Twenty-four 6 kV leads rise from a transformer's three coils in one upright plane. Two bars, one before and one behind that plane, are to close round them and hold their spacing. Design one bar that serves as both.

Sizes are in mm, measured along the row from the middle coil's axis.

- Coils: at 0 and ±420.
- Leads: 9.4 thick in their sleeves; on each coil at ±11, ±33, ±55 and ±93 from its axis.
- Posts: four, at ±74 and ±346, with faces 40 wide and 30 high, 20 behind the leads' plane. An M8 bolt passes through both bars and each post into a steel clamp, whose tapped holes may be slightly out of line. Bolts and washers are of glass-epoxy, so that no earthed metal stands among the leads.
- Tank wall: 36 in front of the leads' plane; the bolts' heads and washers take 7 of that.

A short circuit sends 960 A through a lead, and about 2250 A at its first peak, so neighbours push with only 2 x 10⁻⁷ x 2250² / 0.022 = 46 N a metre. The bars must insulate in oil of up to 100 °C. Output is 1000 a year.

I make each bar from one batten of densified wood, 1080 x 20 x 30, long enough for all three coils. It runs 27 past the outermost leads at ±513. One length keeps all 24 leads in line and needs only four bolts.

Half-round grooves of 9.4 diameter are routed across one face, so two bars close round each sleeve without crushing it. They leave 15.3 of wood behind each lead. Leads and bolts are placed alike to both sides of the middle, so the same bar, turned round, is its own partner.

The 20 thickness fills the space to the posts. In front it leaves 36 - 20 - 7 = 9 between the bolt heads and the tank wall. The height of 30 matches the posts.

The bolt holes are 10 for M8, which takes up the scatter of the clamp's threads. Each lies midway between a tap lead and a line lead, with 9 of wood to either groove.

CAD program (OpenSCAD, mm):

```openscad
// Lead cleat. One of a pair that closes round the HV leads, parted on y = 0.

$fn = 96;

LIMB_PITCH = 420;
LIMBS = [-LIMB_PITCH, 0, LIMB_PITCH];  // phases C, B, A
LEAD_PITCH = 22;
LEAD_D = 9.4;
CLEAT_L = 1080;
CLEAT_W = 20;
CLEAT_H = 30;
LINE_END_X = 93;  // the two line ends stand apart from the taps
LEAD_XS = concat(-LINE_END_X, [for (k = [0:5]) (k - 2.5) * LEAD_PITCH], LINE_END_X);  // on each coil: end, six taps, start
POST_X = (LEAD_XS[6] + LEAD_XS[7]) / 2;
POST_XS = [POST_X - LIMB_PITCH, -POST_X, POST_X, LIMB_PITCH - POST_X];
POST_HOLE_D = 10;  // M8 clearance hole that takes up the scatter of long chains
eps = 0.1;

difference() {
    translate([-CLEAT_L / 2, 0, -CLEAT_H / 2])
        cube([CLEAT_L, CLEAT_W, CLEAT_H]);

    // lead grooves
    for (limb = LIMBS, x = LEAD_XS)
        translate([limb + x, 0, 0])
            cylinder(d = LEAD_D, h = CLEAT_H + 2 * eps, center = true);

    // post holes
    for (x = POST_XS)
        translate([x, -eps, 0])
            rotate([-90, 0, 0])
                cylinder(d = POST_HOLE_D, h = CLEAT_W + 2 * eps);
}
```
